Two 6007 ball bearings (35 x 62 x 14) carry the drive wheel of an indoor robot on a 35 mm axle that turns at up to 150 rpm. This part keeps their inner rings apart: the facing sides of the rings lie 14 and 51 mm from the inboard side of the first bearing. It turns with the axle, must not touch the seals, which begin at 44 mm diameter, and passes on up to about 750 N of side force when the robot scrubs round a corner. The bearings are sealed and greased, and 400 spacers are needed a year.

Length is what matters here: 51 − 14 = 37 mm, with both faces square, so the rings aren't tilted. A tube turned and faced in a lathe gives that directly.

The bore is 35.3 mm, which slides over the axle's ground seat without marking it. The outside is 42 mm, so the spacer bears on the inner ring alone and stays 1 mm clear of the seals all round.

Plain S235 is enough. The end faces, less their 0.5 mm outer chamfers, have an area of about 340 mm², so 750 N gives 2 N/mm². Blackening protects it without adding a coating that would change the length.

The part in CadQuery (millimetres):

```python
"""Bearing spacer. z runs outward along the axle from the spacer's inboard end, 14 mm from the inboard side of the first bearing."""

import cadquery as cq

BEARING = (35, 62, 14)                  # 6007
BEARING_Z = (14, 65)                    # inboard sides of the two bearings, from a face 14 mm inboard of the first

AXLE_SHOULDER_D = 42
SPACER = (BEARING[0] + 0.3, AXLE_SHOULDER_D, BEARING_Z[1] - BEARING_Z[0] - BEARING[2])


def sleeve(bore, d, length, edge=0.5):
    return (
        cq.Workplane("XY")
        .circle(d / 2)
        .extrude(length)
        .faces("<Z or >Z")
        .chamfer(edge)
        .cut(cq.Workplane("XY").circle(bore / 2).extrude(length))
    )


result = sleeve(*SPACER)
```
